A paint robot wears fabric sleeves. At the elbow, a band of the fabric needs support all round, so that it stays round and off the machine. The gun's supply tubes pass under it. Places are (across, up) from the forearm's axis.

- Inside: a painted cast nose, tapering from 122 mm to 116 mm diameter over its last 81 mm.
- Outside: the band, 216 mm inside diameter, cylindrical from 8 to 28 mm behind the nose's end.
- Tubes: 8 mm at (25, −78) and (9, −82); 6 mm at (−9, −82) and (−25, −78). They must slide without chafing.
- Load: the weight of cloth, and a pull when sleeves are changed.
- Solvent mist; knocks from crews.
- 400 a year.

The band weighs next to nothing, so the support should be light and forgiving when knocked. A ring of foam does that, and laser cutting from 20 mm sheet needs no tool. The sheet's thickness fills the band's cylindrical part.

The outside is 216 mm, to carry the cloth without slack. The bore is 116 mm. Where the ring sits, the nose measures about 116.6 to 118.1 mm, so the foam is stretched slightly and grips while its glue sets.

The four tubes share one slot, 18 mm high with round ends, instead of four holes. They can then slide and shift past each other as the arm moves. The tube nearest the cloth keeps about 1.4 mm from the slot's lower side. At least 17 mm of foam remains outside the slot and 11 mm inside it, so the ring stays in one piece when a sleeve is pulled off.

CAD program (CadQuery, mm):

```python
"""Band collar. x runs forward along the forearm's axis, with the nose's end at x = 284; y is across and z is up."""

import math
import cadquery as cq


def polar(radius, angle):
    return radius * math.cos(math.radians(angle)), radius * math.sin(math.radians(angle))


TUBES = (8, 8, 6, 6)  # paint, atomising air, fan air, trigger air
CLOTH = 1
COLLAR = 20  # foam
BAND = [(256, 109), (276, 109), (296, 102), (312, 90)]  # x, radius
BAND_WAYS = [polar(82, -72 - 12 * k) for k in range(len(TUBES))]

result = (
    cq.Workplane("YZ", origin=(BAND[0][0], 0, 0))
    .circle(BAND[0][1] - CLOTH)
    .circle(116 / 2)
    .extrude(COLLAR)
    .pushPoints([(0, BAND_WAYS[0][1])])
    .slot2D(math.dist(BAND_WAYS[0], BAND_WAYS[-1]) + 2 * 9, 2 * 9)
    .cutThruAll()
)
```
